A removable steel lid closes the base of a hospital cart, and this part gives its screws something to pull on at the middle of the front and rear walls. Take the wall's top inner edge as datum. The lid's underside lies level with it, and two M4 screws come down through the lid 11 mm in from the wall and 12 mm each side of the middle, reaching 5 mm below the datum. The wall offers M5 threads along a line 10 mm down. On the inside of the rear wall, a switch panel begins 18 mm down. The lid's seal pushes up with 70 N, shared by two of these parts, and fitters will remove the lid often. The shop needs 24 a year.

An angle of 2 mm steel does this: one leg against the wall, the other under the lid. It is laser-cut and folded, then tumbled and zinc-plated.

The upper leg is 20 mm long and 62 mm wide. Its two 5.4 mm holes take pressed-in M4 nuts, because 2 mm of sheet holds too little thread for screws that are often undone. At 11 mm from the wall, the nuts sit on flat metal clear of the bend.

The lower leg drops 17 mm, 1 mm short of the switch panel, with 5.5 mm holes 22 mm each side of the middle. The M5 heads then clear the inside of the bend by just over 1 mm. Those holes start only 3.3 mm from the bend, where folding would pull them oval, so they are drilled afterwards. Each bracket holds about 35 N, which is little for two M5 screws.

CAD program (build123d, mm):

```python
"""Deck bracket."""

from build123d import *

BASE_Z = 110
RAIL_H = 80
SLOT_PITCH = 20
RAIL_MID, RAIL_TOP = BASE_Z + RAIL_H / 2, BASE_Z + RAIL_H
SLOT_ROWS = [SLOT_PITCH * (k - 1.5) for k in range(4)]
THIN = 2
CLEAR = {3: 3.4, 4: 4.5, 5: 5.5, 6: 6.6, 8: 9}
CLINCH_HOLE = 5.4
DECK_Z = RAIL_TOP
DECK_SCREW_X, DECK_SCREW_IN = 12, 11
BRACKET_W, BRACKET_LEG, BRACKET_DROP, BRACKET_SCREW_X = 62, 20, 17, 22
BRACKET_SCREW_DOWN = DECK_Z - RAIL_MID - SLOT_ROWS[3]
LEFT = (-1, 0, 0)


def face(point, normal, along=None):
    """A place whose z is the normal and whose x runs along."""
    return Location(Plane(point, x_dir=along, z_dir=normal))


def bent_section(corners, t):
    """Sheet of thickness t along a middle line, with an inside radius of t at each corner."""
    with BuildSketch() as section:
        with BuildLine():
            FilletPolyline(*corners, radius=1.5 * t)
        trace(line_width=t)
    return section.sketch


BRACKET_LINE = [(THIN / 2, -BRACKET_DROP), (THIN / 2, -THIN / 2), (BRACKET_LEG, -THIN / 2)]

with BuildPart() as bracket:
    extrude(Plane.XZ * bent_section(BRACKET_LINE, THIN), BRACKET_W / 2, both=True)
    with Locations(*[(DECK_SCREW_IN, s * DECK_SCREW_X) for s in (-1, 1)]):
        Hole(CLINCH_HOLE / 2)
    with Locations(*[face((0, s * BRACKET_SCREW_X, -BRACKET_SCREW_DOWN), LEFT) for s in (-1, 1)]):
        Hole(CLEAR[5] / 2)

result = bracket.part
```
